- Middle one of three sheets that close a wardrobe's back and keep its frame square.
- Datum: right face of the left seam's web, at the lower face of the wardrobe's floor panel; x right, z up, mm.
- Left edge: slides into a plastic H-strip for 3 mm sheet, with lips 6.5 deep and its web at x 0.
- Right edge: the next sheet begins at x 372, the centreline of a 15 mm upright. Both sheets are nailed to this upright.
- Nailed also to the rear edges of 15 mm panels centred at z 7.5, 346.5, 1401.5 and 1701.5, and of a rail centred at z 874.
- It must not show above the top panel (z 1709) or below the floor panel.
- Packed flat: at most 2,000 by 600.
- Heated bedroom, against a wall. 15,000 a year.

The H-strip calls for a 3 mm sheet, and thin MDF gives one that is stiff in its own plane, which is what holds a frame square. Nails at the panels and along the upright do the rest.

The sheet is 372 mm wide. Its left edge meets the strip's web, and its right edge ends on the upright's centreline, so each of the two sheets there has 7.5 mm to be nailed to.

It is 1,704 mm high, 2.5 mm short of the outer faces of the top and floor panels. A slightly crooked sheet therefore stays out of sight, and it still covers 12.5 mm of each panel's edge.

There are no nail holes to bore. The customer hammers through the sheet, and the saw finishes the piece in one operation.

The part in FreeCAD (millimetres):

```python
"""Middle back. The origin is at the middle of the sheet's lower edge: x 186, z 2.5 from the brief's datum."""

import FreeCAD as App
import Part
from FreeCAD import Vector

WIDTH = 1103
HEIGHT = 1805
T = 15
THIN = 3  # backs and drawer bottoms
OVERHANG = 1.5
GLIDE_H = 4
PLINTH_H = 92
INNER = WIDTH - 2 * (OVERHANG + T)
BOTTOM_Z = GLIDE_H + PLINTH_H
GAP = 2.5
DOOR_GAP = 3
DOOR_W = (INNER - 2 * GAP - 2 * DOOR_GAP) / 3
DIVIDER_X = DOOR_W / 2 + GAP
POST_X = DIVIDER_X + T / 2  # from the wardrobe's middle to the centreline of the upright at the right edge
BACK_INSET = 2.5
BACK_H = HEIGHT - BOTTOM_Z - 2 * BACK_INSET
STRIP_WALL = 1

back_w = 2 * POST_X - STRIP_WALL
back = Part.makeBox(back_w, THIN, BACK_H, Vector(-back_w / 2, 0, 0))

result = back
Part.show(result)
```
